- The over-centre spring of a thermostat switch: a few hundredths of a millimetre at the button must throw the contacts 0.6. Datum: dial axis and the blade's mid-plane, heights positive forward.
- Lever with knife seats in two 0.5 thick sides at x = ±4.5: rear pair at y = 7, height 0, which this part hooks over from behind; front pair at y = -8, height -0.1, to be pushed toward +y. Thrust wanted: 50 N.
- Button: 5 mm, pushes forward on the axis, by up to 1.2 between cold and 290 C at the bulb. With the dial turned off hot, this part must take all of it.
- Contact carrier: plastic, 14 wide, moulded round this part's end from y = -18.5 outward.
- Dial finger: at OFF it pushes toward +y at y = 15.3, heights 5.5 to 7, and must open the contacts. The way there is 12.6 wide about x = -2.2.
- 100,000 switchings at up to 80 C.
- 100,000 pieces a year.

One piece of hard 301 stainless strip, 0.25 mm thick, acts as both tension and compression member, so the joints are only knife edges. It is 18 mm wide. Two slits separate a 12 mm tongue from side strips 2.5 mm wide.

The strips hook on the rear seats. The tongue is bowed and 0.3 mm too long for its place, which gives the thrust. In tension the strips see only 50 / (2 x 2.5 x 0.25) = 40 MPa; bending governs. The slits therefore end in R1, where strips and tongue bend against each other. Turned off at 290 C, the spring takes the button's whole stroke with 45 N and 0.69 % of strain: 0.0069 x 190,000 = 1,300 MPa. Ordinary full-hard 301 yields from 965 MPa and could set, so the strip must be ordered with a tensile strength of at least 1,700 MPa.

A crease about 0.5 mm deep crosses the blade on the axis and gives the button a line to push on. Behind the seats the blade narrows in wide arcs to a tail, 11.6 mm wide and 8.8 mm high when upright, which reaches past the finger. Two small holes at the front anchor the moulded carrier.

The tail is bent to 113° from flat, 23° past upright, so that it leans toward the dial axis until the finger pushes it upright. This gives the 12 N that hold the contacts open at OFF. A tail made upright would only touch the finger and let the contacts close: their throw turns the arm by just 1.1°, which would load the tail with 0.6 N.

A progressive die does the blanking and bowing; the tail is raised on a multi-slide. The formed spring is then stress relieved.

The part in FreeCAD (millimetres):

```python
"""Snap spring. The side strips pull on the rear seats and the bowed tongue pushes on the front ones; the coined knife edges are simplified.
The button lifts the crease to open the contacts. At OFF the finger does so by the tail."""

import FreeCAD as App
import Part
from FreeCAD import Vector
from math import cos, radians, sin, sqrt, tan

play = 0.3  # beside folded or moulded faces
finger_w = 5
finger_l = 15.4
off_angle = 97
lever_t = 0.5
seat_x, front_seat, front_drop, rear_seat = 4.5, -8, 0.1, 7  # all four seats are cut in the blank, with no bend between front and rear
seat_back = 2.5
seat_lip = 0.8
blade_t = 0.25
blade_w = 18
blade_front = -20.7
slit = 0.5
tip_y, tip_w, anchor_y = -21.3, 11.6, -19.9
tongue_y, tongue_w, tongue_sag, tongue_bow = -17.5, 12, 2.1, 5
slit_y, slit_end_r = -18.25, 1  # the slits end wide and round, where strips and tongue bend against each other
slit_end_x = tongue_w / 2 + slit - slit_end_r
root_y = slit_y + slit / 2  # the tongue joins the blade here, between the round slit ends
root_x = slit_end_x - sqrt(slit_end_r**2 - (slit_y + slit_end_r - root_y) ** 2)
crease_w, crease_h = 2.8, 0.6
tongue_squeeze = 0.3  # drawn free, too long for its seat by so much: 50 N of thrust
tail_x = -2.2
tail_w = 11.6
tail_h = 8.2  # as made, leaning; 8.8 when the finger holds it upright
tail_preload = 23  # degrees that the tail is bent past upright, toward the dial axis: at OFF it takes 12 N from the finger
tail_foot = 2  # height above the bend, from which the tail is cut to its own width
tail_r = 2.5
tail_neck, tail_blend = 3, 4  # the blade narrows to the tail in wide arcs, which end before the bend
tail_y = (finger_l - finger_w / 2) * sin(radians(off_angle)) + (finger_w + blade_t) / 2  # where the finger holds it at OFF
tail_bend = 4.5 * blade_t  # radius at the middle of the sheet
tail_corner = tail_y - tail_bend + tail_bend * tan(radians(90 + tail_preload) / 2)  # the bend begins where an upright tail's would


def both_sides(half):
    return [(-x, y) for x, y in reversed(half)] + half


blade_line = [(tip_y, 0), (-crease_w / 2, 0), (0, -crease_h), (crease_w / 2, 0), (tail_corner, 0),
              (tail_corner - tail_h * tan(radians(tail_preload)), tail_h)]
tongue_line = [(root_y, 0), (tongue_y, 0), ((tongue_y + front_seat) / 2, -tongue_sag), (front_seat + tongue_squeeze, -front_drop)]


def strip(line, width, t, *radii):
    """Bent sheet: the middle line of its section, its width, thickness and inside radius (one, or one for each bend)."""
    points = [Vector(-width / 2, y, z) for y, z in line]
    runs = [(b - a).normalize() for a, b in zip(points, points[1:])]
    middle = [r + t / 2 for r in radii]
    if len(middle) == 1:
        middle = middle * (len(points) - 2)

    # the ends of the straight runs and the middles of the bends, each with its direction
    stations = [(points[0], runs[0])]
    for p, u, v, r in zip(points[1:-1], runs, runs[1:], middle):
        half = u.getAngle(v) / 2
        reach = r * tan(half)
        inward = (v - u).normalize()
        stations += [
            (p - u * reach, u),
            (p + inward * (r / cos(half) - r), (u + v).normalize()),
            (p + v * reach, v),
        ]
    stations.append((points[-1], runs[-1]))

    left = [p + Vector(0, -u.z, u.y) * (t / 2) for p, u in stations]
    right = [p - Vector(0, -u.z, u.y) * (t / 2) for p, u in reversed(stations)]
    edges = []
    for side, other in ((left, right), (right, left)):
        for i in range(0, len(side) - 1, 3):
            if i > 0:
                edges.append(Part.Arc(side[i - 2], side[i - 1], side[i]).toShape())
            edges.append(Part.makeLine(side[i], side[i + 1]))
        edges.append(Part.makeLine(side[-1], other[0]))
    return Part.Face(Part.Wire(edges)).extrude(Vector(width, 0, 0))


def span(width, y0, y1, x=0, z=-blade_w):
    """A rectangular cutter about x, from y0 to y1, standing on z."""
    return Part.makeBox(width, y1 - y0, 2 * blade_w, Vector(x - width / 2, y0, z))


def pins(points, r):
    """Round cutters at the points."""
    return [Part.makeCylinder(r, 2 * blade_w, Vector(x, y, -blade_w)) for x, y in points]


def upright_edges(shape, y0, y1):
    """The edges along Z that stand between y0 and y1."""
    return [
        e for e in shape.Edges
        if abs(e.tangentAt(e.FirstParameter).z) > 0.999 and y0 < e.CenterOfMass.y < y1
    ]


def tongue_window():
    """The cutter for the tongue's opening, with the round slit ends beside the root."""
    side, back = tongue_w / 2 + slit, front_seat + seat_back + 1

    def at(x, y):
        return Vector(x, y, -blade_w)

    edges = [
        Part.Arc(at(root_x, root_y), at(slit_end_x, slit_y), at(side, slit_y + slit_end_r)).toShape(),
        Part.makeLine(at(side, slit_y + slit_end_r), at(side, back)),
        Part.makeLine(at(side, back), at(-side, back)),
        Part.makeLine(at(-side, back), at(-side, slit_y + slit_end_r)),
        Part.Arc(at(-side, slit_y + slit_end_r), at(-slit_end_x, slit_y), at(-root_x, root_y)).toShape(),
        Part.makeLine(at(-root_x, root_y), at(root_x, root_y)),
    ]
    window = Part.Face(Part.Wire(edges)).extrude(Vector(0, 0, 2 * blade_w))
    return window.makeFillet(1.5, upright_edges(window, back - 0.1, back + 0.1))


def blade_outline():
    """The snap spring from above, without its tongue, as a block that ends at the tail's foot."""
    neck, end = tail_y - tail_neck, tail_y + blade_t
    left, right = tail_x - tail_w / 2, tail_x + tail_w / 2
    corners = both_sides([(tip_w / 2, tip_y), (blade_w / 2, blade_front), (blade_w / 2, rear_seat + 1)])
    corners += [(right, neck), (right, end), (left, end), (left, neck)]
    border = Part.makePolygon([Vector(x, y, -blade_w) for x, y in corners + corners[:1]])
    outline = Part.Face(border).extrude(Vector(0, 0, blade_w + tail_foot))
    outline = outline.makeFillet(tail_blend, upright_edges(outline, rear_seat, neck + 0.1))
    outline = outline.makeFillet(1, upright_edges(outline, tip_y - 1, 0))
    outline = outline.cut(tongue_window())
    for x in (seat_x, -seat_x):
        outline = outline.cut(span(lever_t + play, rear_seat - seat_back - seat_lip - play, rear_seat, x))
    return outline.cut(pins(both_sides([(seat_x, anchor_y)]), 0.6))


tongue = strip(tongue_line, tongue_w, blade_t, 4 * blade_t, tongue_bow)
tongue = tongue.cut(pins(both_sides([(slit_end_x, slit_y + slit_end_r)]), slit_end_r))

bent = strip(blade_line, 2 * blade_w, blade_t, 4 * blade_t)

# the tail leans in over the wide part of the blade, so it is cut to width by itself
tail = bent.common(span(tail_w, rear_seat, tail_y + blade_t, tail_x, tail_foot))
tail_end = max(tail.Faces, key=lambda f: f.CenterOfMass.z)
tail = tail.makeFillet(tail_r, [e for e in tail_end.Edges if e.Length < 2 * blade_t])

spring = bent.common(blade_outline()).multiFuse([tail, tongue]).removeSplitter()

result = spring
Part.show(result)
```
